- Cross member in the base of a heavy lapping machine. It carries the bed on which gear case and drives stand.
- It spans two parallel sills whose inner faces are 1340 mm apart. The sills are 100 mm high; their underside is the height datum.
- A 12 mm steel bed plate lies on it, over the middle 800 mm.
- Load: 7 kN downward, spread over those 800 mm.
- A floor sheet closes the frame at the datum, so nothing may hang below. The bed should lie low, because the gear train above it fills the cabinet.
- On some of them a 40 mm square post stands 425 mm to either side of the middle.
- Dry, oily surroundings.
- Four per machine, 160 a year.

Low height matters more here than least weight. I lay a 100 x 60 x 4 mm S235 tube on its wide side, which puts the bed plate's underside 60 mm above the datum. The same tube on edge would lift every drive by 40 mm.

Taken as simply supported, the bending moment is 7000 / 8 x (2 x 1340 - 800) = 1.65 kN m. With a section modulus of 23.3 cm³ the stress is 71 MPa, well below the 235 MPa yield. The bed plate, once welded on, stiffens it further.

The 100 mm width leaves 30 mm on each side of a 40 mm post for its weld. The ends are sawn square to 1340 mm and butt against the sills. There are no holes, so all four pieces are alike and can be turned either way.

CAD program (CadQuery, mm):

```python
"""Bearer, lying along Y. The origin is at the tube's centre, 30 mm above the underside of the sills."""

import cadquery as cq

DECK_HALF = 760
FRAME_INSET = 30
TUBE, TUBE_WIDE, TUBE_WALL, TUBE_R = 60, 100, 4, 6
FRAME_INNER = DECK_HALF - FRAME_INSET - TUBE

bore = (
    cq.Workplane("XY")
    .box(TUBE_WIDE - 2 * TUBE_WALL, 2 * FRAME_INNER, TUBE - 2 * TUBE_WALL)
    .edges("|Y")
    .fillet(TUBE_R - TUBE_WALL)
)

bearer = (
    cq.Workplane("XY")
    .box(TUBE_WIDE, 2 * FRAME_INNER, TUBE)
    .edges("|Y")
    .fillet(TUBE_R)
    .cut(bore)
)

result = bearer
```
